Two of these carry a 14 kg battery rack inside a survey vehicle's dry hull, one on each side. The rack hangs from the ring behind it and slides onto the ring ahead.

From the rear ring's face, on the rail's own axis (mm):
- The rings' faces are 407 apart.
- Rear: an M6 screw comes through the ring and reaches 12 in.
- Front: an M6 cap-screw head, 10 across and 6 high, stands out of the ring; the rail must find it and rest on it.
- On top: a tray and a bracket, held by M4 screws at 36, 151, 266 and 386, up to 6 deep.
- The axis lies 86.5 from the hull's centreline. The tray's wall comes out to 77.2, and the rings' inner rib is at radius 95.
- 30 a year.

Each rail bears about 70 N spread along 407. That is light work, so stock bar will do: 15 mm square 6061, sawn, drilled and tapped.

The room sets the section. With 15 square, the outer corners lie at radius 94.3 inside the 95 rib, and the inner face is 1.8 from the tray. A 20 bar would foul both. Bending peaks at 70 × 0.407/8 = 3.6 N·m; at the tapped hole nearest the middle that is about 7 MPa, and the sag is 0.2.

The rail is 406.5 long, so 0.5 is left when the rear screw pulls it home. The rear thread is M6, 14 deep. The front has a 10.5 hole, 8 deep, with its mouth opened to 13, so it finds the screw head unseen. The top threads are M4, 7.5 deep, and stop well inside the bar.

The part in build123d (millimetres):

```python
"""Energy rail."""

import functools
from typing import NamedTuple
from build123d import *

HULL_R = 115
NOSE_SEAM = 240
SEAMS = (855, 1270, 1565)
WEB = 4
RAIL = 15
RAIL_Y = 86.5
RAIL_PLAY = 0.5
TRAY_T = 2
TRAY_FLOOR = -66
TRAY_S = 18
TRAY_INSET = 12
RUNNER_S = 75
RUNNER_STUD_Y = 67
RUNNER_STUD = (3, 10)
PIPE_SECTION = (10.3, 4)
PIPE_Y = 45
PIPE_SETBACK = 1
CONDENSER_L = 40
CELL = (26.5, 148, 91)
CELL_COUNT = 13
SPACER_T = 1
END_PLATE_T = 10
BRIDGE_SCREW_S = 25
PITCH = {2.5: 0.45, 3: 0.5, 4: 0.7, 5: 0.8, 6: 1, 8: 1.25, 10: 1.5, 14: 1, 16: 1.5}
CLEARANCE = {2.5: 2.9, 3: 3.4, 4: 4.5, 5: 5.5, 6: 6.6, 10: 10.2, 16: 16.25}
FLIP, AFT, AHEAD = Rot(180, 0, 0), Rot(0, 90, 0), Rot(0, -90, 0)


def outline(points, plane=Plane.XY):
    """A closed outline; a third number is the radius of the arc that ends at that point."""
    with BuildSketch(plane) as sketch:
        with BuildLine():
            for a, b in zip(points, [*points[1:], points[0]]):
                if len(b) == 2:
                    Line(a[:2], b)
                elif abs(b[2]) < 2 * HULL_R or plane != Plane.XY:
                    RadiusArc(a[:2], b[:2], b[2])
                else:  # an arc whose centre lies beyond the axis revolves better as a spline
                    arc = RadiusArc(a[:2], b[:2], b[2], mode=Mode.PRIVATE)
                    Spline(*[arc @ (k / 8) for k in range(9)])
        make_face()
    return sketch.sketch


class Drilled(NamedTuple):
    """A drilled hole; at is its mouth, with z pointing out."""
    at: Location
    d: float
    depth: float
    pitch: float = 0
    thread: float = 0
    sink: float = 0


def tapped(at, size, thread, pitch=None, depth=None):
    """A tapped hole, drilled two pitches past its thread unless a depth is given."""
    pitch = pitch or PITCH[size]
    return Drilled(at, size, depth or round(thread + 2 * pitch, 1), pitch, thread)


@functools.cache
def hole_section(d, depth, pitch, thread, sink):
    core = (d - pitch) / 2
    mouth = [(1, sink / 2), (0, sink / 2), ((d - sink) / 2, d / 2)] if sink else [(1, d / 2)]
    run_out = [(-thread, d / 2), (-thread, core)] if pitch else []
    return outline([(1, 0), *mouth, *run_out, (-depth, core), (-depth - 0.6 * core, 0)], Plane.ZX)


def drill(holes):
    """Cuts the holes from the part that is being built."""
    add([h.at * Solid.revolve(hole_section(*h[1:]).face(), 360, Axis.Z) for h in holes], mode=Mode.SUBTRACT)


def on_floor(x, y=0):
    return Pos(x, y, TRAY_FLOOR)


CELL_PITCH = CELL[0] + SPACER_T
PACK_X, STACK_L = (SEAMS[0] + SEAMS[1]) / 2, CELL_COUNT * CELL_PITCH + SPACER_T
END_PLATE_XS = [PACK_X + side * (STACK_L + END_PLATE_T) / 2 for side in (-1, 1)]


class Bay(NamedTuple):
    """A tray on two rails. They hang from the ring at end, and slide onto two screw heads at start."""
    start: float
    end: float
    screw_xs: tuple
    window_xs: tuple
    units: list
    lead_holes: list = []
    side_xs: list = []
    tray_end: float = 0

    @property
    def rail_length(self):
        return self.end - self.start - RAIL_PLAY

    @property
    def rails(self):
        return [Pos(self.end, y, 0) for y in (-RAIL_Y, RAIL_Y)]

    @property
    def rail_holes(self):
        return [tapped(AFT, 6, 14), Drilled(Pos(-self.rail_length, 0, 0) * AHEAD, 10.5, 8, sink=13),
                *[tapped(Pos(x - self.end, 0, RAIL / 2), 4, 7.5) for x in self.screw_xs]]

    @property
    def seam(self):
        return self.start if self.start == NOSE_SEAM else self.start - WEB

    @property
    def tray_place(self):
        return Pos(self.seam + TRAY_S, 0, 0)

    @property
    def tray_length(self):
        return (self.tray_end or self.end - TRAY_INSET) - self.tray_place.position.X

    @property
    def runners(self):
        return [Pos(self.seam + RUNNER_S, 0, 0) * Rot(0, 0, turn) for turn in (0, 180)]

    @property
    def pipes(self):
        return [Pos(self.end - PIPE_SETBACK, y, PIPE_Z) for y in (PIPE_Y, -PIPE_Y)]

    @property
    def condensers(self):
        return [Pos(self.end - CONDENSER_L / 2, 0, 0) * Rot(0, 0, turn) for turn in (0, 180)]

    @property
    def floor_holes(self):
        """Each as x, y and diameter."""
        holes = [*[(u.place * p, CLEARANCE[4]) for u in self.units for p in u.feet], *[(p * RUNNER_STUD_AT, RUNNER_STUD[0]) for p in self.runners]]
        return [*[(p.position.X, p.position.Y, d) for p, d in holes], *[(*p, GROMMET_D) for p in self.lead_holes]]


GROMMET_D = 18
RUNNER_STUD_AT = on_floor(0, RUNNER_STUD_Y) * FLIP
ENERGY_BAY = Bay(SEAMS[0] + WEB, SEAMS[1] - WEB, (SEAMS[0] + BRIDGE_SCREW_S, 1000, 1115, 1230), (960, 1062, 1165), [], [], END_PLATE_XS)
PIPE_Z = TRAY_FLOOR - TRAY_T - PIPE_SECTION[1] / 2
bay = ENERGY_BAY

with BuildPart() as part:
    Box(bay.rail_length, RAIL, RAIL, align=(Align.MAX, Align.CENTER, Align.CENTER))
    drill(bay.rail_holes)

result = part.part
```
